Gripper builders need two air lines, 24 V and a field bus at a robot's elbow. This part presents the four connections there.

Seen from above, datum at the first of two M6 threads in the housing's flat top; the second is at (0, -98).
- The top is free from x -14, where a motor guard ends, to x 12. Its flat ends at y -112, where the casting's edge is rounded.
- Hoses and leads rise from below around (69, -225).
- Four connectors with M18x1 necks, 20 mm long below their seat; hexagon 22 mm across flats. A spanner must reach each one.
- Hoses and leads pull with up to 50 N at any connector.
- Brick dust; hands touch it.
- 200 a year.

The connectors need 20 mm underneath, and below the housing's top there is casting, with a gear chamber only 13.5 mm down. So the plate is screwed down on the narrow free strip and reaches out past the side of the housing, where the hoses come up.

One flat piece of 4 mm S235 does this, laser-cut and without a bend. The four M18x1 threads are cut straight into the sheet and get four turns each. They form a 40 mm square; the hexagons are 25 mm over their corners, so about 15 mm stays free for a spanner.

The strip is only 23 mm wide where it leaves the housing. There 50 N on a 135 mm lever gives 50 × 135 / 61 = 110 MPa in bending, which S235 bears, but it is no handle. The corners are rounded, and the plate is tumbled before powder coating, so nobody cuts a hand.

The part in FreeCAD (millimetres):

```python
"""Service plate. The brief's datum, the first M6 thread in the housing's top, is at (186, -30, 362) here; the axes point the same way."""

import math
import FreeCAD as App
import Part
from FreeCAD import Vector


def corners(u, v, at=(0, 0)):
    return [(at[0] + a * u, at[1] + b * v) for a, b in ((1, 1), (-1, 1), (-1, -1), (1, -1))]


def outline(points, level):
    """A face at `level` through corners (u, v, radius)."""
    turns = []
    for a, b, c in zip(points[-1:] + points[:-1], points, points[1:] + points[:1]):
        corner = Vector(b[0], b[1], level)
        back = (Vector(a[0], a[1], level) - corner).normalize()
        on = (Vector(c[0], c[1], level) - corner).normalize()
        half = back.getAngle(on) / 2
        leg = b[2] / math.tan(half)
        middle = (back + on).normalize() * (b[2] / math.sin(half) - b[2])
        turns.append([corner + back * leg, corner + middle, corner + on * leg])
    edges = []
    for turn, following in zip(turns, turns[1:] + turns[:1]):
        edges.append(Part.Arc(*turn).toShape())
        edges.append(Part.LineSegment(turn[-1], following[0]).toShape())
    return Part.Face(Part.Wire(edges))


def holes(points, d, level, depth):
    """Cylinders that cut through the plate from `level` up."""
    return [Part.makeCylinder(d / 2, depth + 2, Vector(x, y, level - 1)) for x, y in points]


CASE_TOP = 362
SERVICE_T, SERVICE = 4, [(175, -18, 5), (198, -18, 5), (198, -150, 10), (297, -212, 20), (297, -297, 10), (213, -297, 10), (175, -212, 20)]
SERVICE_HOLES = [(186, -30), (186, -128)]  # clear for M6
SERVICE_PORTS = corners(20, 20, (255, -255))  # M18x1, tapped through

plate = outline(SERVICE, CASE_TOP).extrude(Vector(0, 0, SERVICE_T))
plate = plate.cut(holes(SERVICE_HOLES, 6.6, CASE_TOP, SERVICE_T) + holes(SERVICE_PORTS, 18, CASE_TOP, SERVICE_T))

result = plate
Part.show(result)
```
